- Central housing section of a small servo, between a top case and a cover, both 40 × 20 mm with R1 corners, their seams 22 mm apart.
- Datum: upper seam, z up; x from the middle toward the lead.
- Output at x 10: bearing 4 × 9 × 4, top at z −6.25. The top case has an 18 mm register bore here.
- Gears on fixed 2 mm pins: at x −1, resting at z −3.6, wheels up to 15.6 across, down to −5.85; at x −10.6, resting at −2.05, wheel 15.6 across.
- Motor 17 × 15 at x −10: face z −7.25, pilot 6 × 1, M1.6 threads at y ±5.5, pinion 3.8 across up to −4.55; the can's rear end stands 0.25 below the lower seam, in a 0.5 mm recess in the cover.
- Board: top face z −14.5, M1.6 screws at (5.8, ±6.1).
- M2 screws on 35 × 15; dowel 2 mm at (−5.8, 8.4).
- Lead boot at the lower seam, neck 7.3 × 3.6, to be squeezed 0.4.
- 140 N sideways on the bearing; 15 W of motor heat for seconds.
- 20,000 a year.

Gears come from above, motor and board from below, so the part is a box with a deck. At 20,000 a year it is die-cast in A380, with rooms cored from both sides; only the outer walls, seams, seats, holes and the wheels' room at x −1, which has no draft, are machined. The metal also carries off the motor's heat.

The motor's 17.2 mm seat leaves 1.4 mm of wall. Between the motor and the wheels at x −1 the deck is 1.2 mm thick. The pin at x −10.6 stands almost over the motor's shaft, so a hood covers the pinion's 4.4 mm well and carries that pin. Only 0.4 mm remains between the pin's hole and the well. The other pin stands in a 5 mm boss, which shortens its free length.

A 17.95 mm spigot, 1.5 mm high, enters the register and centres the top case on the output. The bay has 2.5° of draft, which brings its wall down to about 1.2 mm at the lower seam. Bosses in the bay take the board's screws.

The part in FreeCAD (millimetres):

```python
"""Middle case."""

import math
import FreeCAD as App
import Part
from FreeCAD import Vector

CASE_L = 40
CASE_W = 20  # standard servo width
CORNER_R = 1
TOP_H = 11.5
MIDDLE_H = 22
SEAM_EDGE = 0.1  # chamfer at the seams
LEAD_IN = 0.3  # chamfer on seats and spigots
OUTPUT_X = 10
PAD_H = 1.6
PAD_TOP = TOP_H + PAD_H
ROOM_DRAFT = 4
BAY_DRAFT = 2.5
CAST_STOCK = 0.3  # on faces that are machined
CAST_R, CREASE_R = 0.8, 1.2  # at the foot of cored walls, and where two of them meet
# gears: module, teeth, shift
MOTOR_PINION, WHEEL_1 = (0.3, 10, 0.45), (0.3, 50, -0.45)
PINION_2, WHEEL_3 = (0.3, 13, 0.45), (0.3, 51, -0.45)
PINION_3, OUTPUT_WHEEL = (0.4, 12, 0.4), (0.4, 43, -0.4)


def tip_d(gear):
    module, teeth, shift = gear
    return module * (teeth + 2 + 2 * shift)


def centres(a, b):
    return a[0] * (a[1] + b[1]) / 2


CENTRE_AXLE_X = OUTPUT_X - centres(PINION_3, OUTPUT_WHEEL)
END_AXLE_X = CENTRE_AXLE_X - centres(PINION_2, WHEEL_3)
MOTOR_X = CENTRE_AXLE_X - centres(MOTOR_PINION, WHEEL_1)
FIRST_L, FIRST_ABOVE = 3, 0.2
SECOND_W, THIRD_W = 1.4, 2.2
FIRST_RIM_L = 2.3
GEAR_GAP = 0.3  # between a wheel's face and the next
TIP_GAP = 0.2  # between a wheel and the case
END_PLAY = 0.05  # at each thrust face
PIN_D = 2  # of axles and dowel, m6
PIN_EDGE = 0.1
REAM_STOCK, REAM_SHORT = 0.1, 0.5  # a reamed blind hole keeps its drilled size at the floor; an axle stands on that step
UPPER_BEARING = (6, 13, 5)  # 686-2RS
LOWER_BEARING = (4, 9, 4)  # 684-ZZ
LOWER_RINGS = (5.6, 7.6)
BEARING_PRESS = 0.01  # seats N7
BEARING_FLOAT = 0.1  # the output's end play between the inner rings
LIP_T = 0.8
UPPER_BEARING_TOP = PAD_TOP - LIP_T
CEILING = UPPER_BEARING_TOP - UPPER_BEARING[2]
OUTPUT_WHEEL_W = 4.8
OUTPUT_WHEEL_Z = CEILING - GEAR_GAP - OUTPUT_WHEEL_W
THIRD_Z = OUTPUT_WHEEL_Z - GEAR_GAP - THIRD_W
SECOND_Z = THIRD_Z - GEAR_GAP - SECOND_W
FIRST_Z = THIRD_Z - END_PLAY - FIRST_ABOVE - FIRST_L
HOOD_Z = SECOND_Z - END_PLAY  # the hood over the motor pinion carries the end axle
AXLE_BOSS_Z = FIRST_Z - END_PLAY
FIRST_FLOOR = FIRST_Z - FIRST_RIM_L - TIP_GAP
DECK_T = 1.2
MOTOR_Z = FIRST_FLOOR - DECK_T
LOWER_BEARING_TOP = FIRST_FLOOR - 0.2
LOWER_BEARING_Z = LOWER_BEARING_TOP - LOWER_BEARING[2]
# axles: x, lower end's face, depth of the seat
AXLES = ((CENTRE_AXLE_X, AXLE_BOSS_Z, 3), (END_AXLE_X, HOOD_Z, 1.8))
SHAFT_Z = LOWER_BEARING_Z + BEARING_FLOAT
HOLDER_L = 2.6
HOLDER_Z = SHAFT_Z - HOLDER_L
SENSOR_T = 0.75
AIR_GAP = 1
MOTOR_L = 15
MOTOR_PILOT_D = 6
MOTOR_SHAFT_L = 2.7
MOTOR_SCREW_Y, MOTOR_SCREW_HOLE = 5.5, 1.9
MOTOR_SCREW_Z = MOTOR_Z + 2  # under the heads
SCREW_PITCH = (35, 15)
CASE_SCREW_HOLE = 2.2
SMALL_SCREW = (1.6, 4, 3.2, 1.3)  # ISO 7045
BOARD_THREAD_L, BOARD_HOLE_L = 3.7, 4.8
OUTPUT_ROOM_D = 18
END_ROOM_D, SHANK_ROOM_D = 15.8, 14  # on their floors in the middle case
HOOD_D, AXLE_BOSS_D = 6.8, 5
SCREW_FACE_D = 4  # under the motor screws' heads
WELL_D, WELL_TOP = 4.4, MOTOR_Z + MOTOR_SHAFT_L + GEAR_GAP  # for the motor pinion, under the hood; it is machined with the motor's seat
PILOT_SEAT_H = 1.6
SPIGOT_H = 1.5
SPIGOT_PLAY = 0.05  # spigots, seats and pin holes are masked for painting
DOWEL_AT = (-5.8, 8.4)
DOWEL_HOLE_L = 3.5
BAY_W = 17  # at the board's seat, as are the bosses in it
BAY_CEILING = MOTOR_Z - CAST_STOCK
MOTOR_SEAT_D = 17.2
BEARING_BOSS_D, BEARING_BOSS_Z = 11.6, LOWER_BEARING_Z - 0.9
BOARD_T = 1
BOARD_Z = HOLDER_Z - AIR_GAP - SENSOR_T - BOARD_T
BOARD_SEAT = BOARD_Z + BOARD_T
BOARD_SCREW = (5.8, 6.1)
BOARD_BOSS_D = 3.6
BOOT_H = 3.6
BOOT_NECK_W = 7.3
BOOT_SQUEEZE = 0.4  # the closed case presses the neck onto the lead
NOTCH_W, NOTCH_H = BOOT_NECK_W - BOOT_SQUEEZE, BOOT_H - BOOT_SQUEEZE
BOOT_WALL = 1.2  # the case's wall in the boot's groove
BOOT_ROOM = (10, 4)  # the flange's pocket in the case, wide and long
DRILL_POINT = 118
PITCH = {1.6: 0.35, 2: 0.4, 3: 0.5}


def outline(arcs, grow, z):
    """A smooth closed outline at height z, counterclockwise, from (x, y, radius, start angle, end angle) arcs joined by lines."""
    curves = []
    for x, y, r, start, end in arcs:
        r += grow if end > start else -grow
        angles = [math.radians(a) for a in (start, (start + end) / 2, end)]
        curves.append([Vector(x + r * math.cos(a), y + r * math.sin(a), z) for a in angles])
    edges = []
    for i, points in enumerate(curves):
        last = curves[i - 1][2]
        if last.distanceToPoint(points[0]) > 1e-6:
            edges.append(Part.LineSegment(last, points[0]).toShape())
        edges.append(Part.Arc(*points).toShape())
    return Part.Wire(edges)


def rounded_foot(form, z, radius):
    """The form with its edges at height z rounded."""
    return form.makeFillet(radius, [e for e in form.Edges if abs(e.CenterOfMass.z - z) < 1e-3])


def drafted(arcs, narrow, wide, angle, radius=0, level=None):
    """A cast form between two heights, tapering toward narrow, where its edge has that radius; it has the outline at level, or else at narrow."""
    level, way = narrow if level is None else level, math.copysign(1, narrow - wide)
    slope = math.tan(math.radians(angle))
    form = Part.makeLoft([outline(arcs, way * (level - z) * slope, z) for z in (narrow, wide)], True, True)
    return rounded_foot(form, narrow, radius) if radius else form


def drafted_disc(d, x, narrow, wide, angle):
    """A round cast form that has its diameter at narrow."""
    height = wide - narrow
    return Part.makeCone(d / 2, d / 2 + height * math.tan(math.radians(angle)), height, Vector(x, 0, narrow))


def drafted_channel(x, length, width, narrow, wide, angle):
    """A straight cast form along x with drafted sides; it has its width at narrow."""
    near = width / 2
    far = near + abs(narrow - wide) * math.tan(math.radians(angle))
    points = [Vector(x, y, z) for y, z in ((-near, narrow), (near, narrow), (far, wide), (-far, wide))]
    return Part.Face(Part.makePolygon(points + points[:1])).extrude(Vector(length, 0, 0))


def turned(*points):
    """A round piece about z, from (diameter, z) corners."""
    corners = [Vector(d / 2, 0, z) for d, z in points]
    return Part.Face(Part.makePolygon(corners + corners[:1])).revolve(Vector(0, 0, 0), Vector(0, 0, 1), 360)


def pin_hole(d, depth, way, place):
    """A chamfered and reamed blind hole from place; way: 1 if it is drilled upward."""
    drill, reamed = round(d - REAM_STOCK, 1), depth - REAM_SHORT
    section = ((0, 0), (d + 2 * PIN_EDGE, 0), (d, PIN_EDGE), (d, reamed), (drill, reamed), (drill, depth), (0, depth))
    return turned(*[(across, way * z) for across, z in section]).translated(place)


def tapped_hole(thread, length, depth, x=0, y=0, z=0, way=1):
    """A thread of that length in a deeper core hole."""
    core = thread - PITCH[thread]
    point = core / 2 / math.tan(math.radians(DRILL_POINT / 2))
    hole = turned((0, 0), (thread, 0), (thread, way * length), (core, way * length), (core, way * depth), (0, way * (depth + point)))
    return hole.translated(Vector(x, y, z))


def mouth(d, x, z, way, size=LEAD_IN):
    """The lead-in of a bore that runs from z upward (way 1) or downward (way -1)."""
    return Part.makeCone(d / 2 + size, d / 2, size, Vector(x, 0, z), Vector(0, 0, way))


def room_d(gear):
    return round(tip_d(gear) + 2 * TIP_GAP, 1)


def deck_rooms():
    """What the die leaves in the middle case from above: the second wheel's room round the hood, and the room round the output's shank."""
    floor = MOTOR_SCREW_Z + CAST_STOCK
    end_room = drafted_disc(END_ROOM_D, END_AXLE_X, floor, SPIGOT_H, ROOM_DRAFT)
    end_room = end_room.cut(drafted_disc(HOOD_D, MOTOR_X, floor, SPIGOT_H, -ROOM_DRAFT))
    shank_room = drafted_disc(SHANK_ROOM_D, OUTPUT_X, FIRST_FLOOR, SPIGOT_H, ROOM_DRAFT)
    return [
        rounded_foot(end_room, floor, CAST_R),
        Part.makeCylinder(HOOD_D / 2, SPIGOT_H - HOOD_Z, Vector(MOTOR_X, 0, HOOD_Z)),
        rounded_foot(shank_room, FIRST_FLOOR, CAST_R),
        drafted_disc(LOWER_RINGS[1], OUTPUT_X, BEARING_BOSS_Z, FIRST_FLOOR, ROOM_DRAFT),
    ]


def bay_rooms():
    """What the core leaves in it from below: the bay in three depths, and the boot's notch."""
    x, y = BOARD_SCREW
    bay_r, boss_r = BAY_W / 2, BOARD_BOSS_D / 2
    # centres of the creases beside the board's bosses, and at the lower bearing's boss
    left, right, side = x - boss_r - CREASE_R, x + boss_r + CREASE_R, bay_r - CREASE_R
    inner = math.sqrt((BEARING_BOSS_D / 2 + CREASE_R) ** 2 - (OUTPUT_X - right) ** 2)
    turn = math.degrees(math.atan2(inner, right - OUTPUT_X))
    motor_side = [
        (MOTOR_X, 0, bay_r, 90, 270),
        (left, -side, CREASE_R, 270, 360),
        (left, side, CREASE_R, 0, 90),
    ]
    output_side = [
        (OUTPUT_X, 0, bay_r, -90, 90),
        (right, side, CREASE_R, 90, 180),
        (right, inner, CREASE_R, 180, 180 + turn),
        (OUTPUT_X, 0, BEARING_BOSS_D / 2, turn, -turn),
        (right, -inner, CREASE_R, 180 - turn, 180),
        (right, -side, CREASE_R, 180, 270),
    ]
    rooms = [drafted(arcs, BAY_CEILING, -MIDDLE_H, BAY_DRAFT, CAST_R, BOARD_SEAT) for arcs in (motor_side, output_side)]

    # under the ribs and the lower bearing's boss, between the two bosses that carry the board
    reach = (side + inner) / 2
    slot = [(0, 0, reach, 90, 270), (OUTPUT_X, 0, reach, -90, 90)]
    between = Part.Face(outline(slot, 0, -MIDDLE_H)).extrude(Vector(0, 0, BEARING_BOSS_Z + MIDDLE_H))
    for low in (y, -y - BOARD_BOSS_D):
        boss = [(x, low, boss_r, 180, 360), (x, low + BOARD_BOSS_D, boss_r, 0, 180)]
        between = between.cut(drafted(boss, -MIDDLE_H, BEARING_BOSS_Z, BAY_DRAFT, level=BOARD_SEAT))
    rooms.append(between)

    # under the board's seat
    end = (right + OUTPUT_X) / 2
    rooms.append(drafted_channel(0, end, BAY_W, BOARD_SEAT, -MIDDLE_H, BAY_DRAFT))

    # the notch for the boot's neck, and the pocket for its flange
    notch_top = NOTCH_H - MIDDLE_H
    far = CASE_L / 2 - BOOT_WALL - CAST_R
    near = CASE_L / 2 - BOOT_WALL - BOOT_ROOM[1] + CAST_R
    half = BOOT_ROOM[0] / 2 - CAST_R
    pocket = [
        (far, half, CAST_R, 0, 90),
        (near, half, CAST_R, 90, 180),
        (near, -half, CAST_R, 180, 270),
        (far, -half, CAST_R, 270, 360),
    ]
    rooms.append(drafted(pocket, notch_top, -MIDDLE_H, ROOM_DRAFT))
    rooms.append(drafted_channel(CASE_L / 2 - BOOT_ROOM[1] / 2, BOOT_ROOM[1], NOTCH_W, notch_top, -MIDDLE_H, ROOM_DRAFT))
    return rooms


middle = Part.makeBox(CASE_L, CASE_W, MIDDLE_H, Vector(-CASE_L / 2, -CASE_W / 2, -MIDDLE_H))
middle = middle.makeFillet(CORNER_R, [e for e in middle.Edges if e.BoundBox.ZLength > 1])
middle = middle.makeChamfer(SEAM_EDGE, [e for e in middle.Edges if e.BoundBox.ZLength < 0.01])

# spigot that centres the top case on the output
spigot = Part.makeCylinder((OUTPUT_ROOM_D - SPIGOT_PLAY) / 2, SPIGOT_H, Vector(OUTPUT_X, 0, 0))
spigot = spigot.makeChamfer(LEAD_IN, [e for e in spigot.Edges if abs(e.CenterOfMass.z - SPIGOT_H) < 1e-3])
middle = middle.fuse(spigot)

# cored rooms
for room in deck_rooms() + bay_rooms():
    middle = middle.cut(room)

# room for the first and third wheel, round the centre axle's boss
centre = Vector(CENTRE_AXLE_X, 0, FIRST_FLOOR)
middle = middle.cut(Part.makeCylinder(room_d(WHEEL_3) / 2, SPIGOT_H - FIRST_FLOOR, centre))
middle = middle.fuse(Part.makeCylinder(AXLE_BOSS_D / 2, AXLE_BOSS_Z - FIRST_FLOOR, centre))

# seat of the lower bearing
seat_d = LOWER_BEARING[1] - BEARING_PRESS
cuts = [
    Part.makeCylinder(seat_d / 2, FIRST_FLOOR - LOWER_BEARING_Z, Vector(OUTPUT_X, 0, LOWER_BEARING_Z)),
    mouth(seat_d, OUTPUT_X, FIRST_FLOOR, -1),
]

# seats of the motor's can and pilot, the well of its pinion, and its screws
motor = Vector(MOTOR_X, 0, MOTOR_Z)
cuts += [
    Part.makeCylinder(MOTOR_SEAT_D / 2, MOTOR_L, motor - Vector(0, 0, MOTOR_L)),
    Part.makeCylinder(MOTOR_PILOT_D / 2, PILOT_SEAT_H, motor),
    Part.makeCylinder(WELL_D / 2, WELL_TOP - MOTOR_Z, motor),
]
for y in (MOTOR_SCREW_Y, -MOTOR_SCREW_Y):
    cuts.append(Part.makeCylinder(MOTOR_SCREW_HOLE / 2, -MOTOR_Z, Vector(MOTOR_X, y, MOTOR_Z)))
    cuts.append(Part.makeCylinder(SCREW_FACE_D / 2, SPIGOT_H - MOTOR_SCREW_Z, Vector(MOTOR_X, y, MOTOR_SCREW_Z)))
cuts.append(mouth(MOTOR_PILOT_D, MOTOR_X, MOTOR_Z, 1))

# holes of axles, dowel and screws
cuts += [pin_hole(PIN_D, seat, -1, Vector(x, 0, lower)) for x, lower, seat in AXLES]
cuts.append(pin_hole(PIN_D, DOWEL_HOLE_L, -1, Vector(*DOWEL_AT, 0)))
cuts += [tapped_hole(SMALL_SCREW[0], BOARD_THREAD_L, BOARD_HOLE_L, BOARD_SCREW[0], side * BOARD_SCREW[1], BOARD_SEAT) for side in (1, -1)]
for x in (-SCREW_PITCH[0] / 2, SCREW_PITCH[0] / 2):
    for y in (-SCREW_PITCH[1] / 2, SCREW_PITCH[1] / 2):
        cuts.append(Part.makeCylinder(CASE_SCREW_HOLE / 2, MIDDLE_H, Vector(x, y, -MIDDLE_H)))

for tool in cuts:
    middle = middle.cut(tool)

result = middle.removeSplitter()
Part.show(result)
```
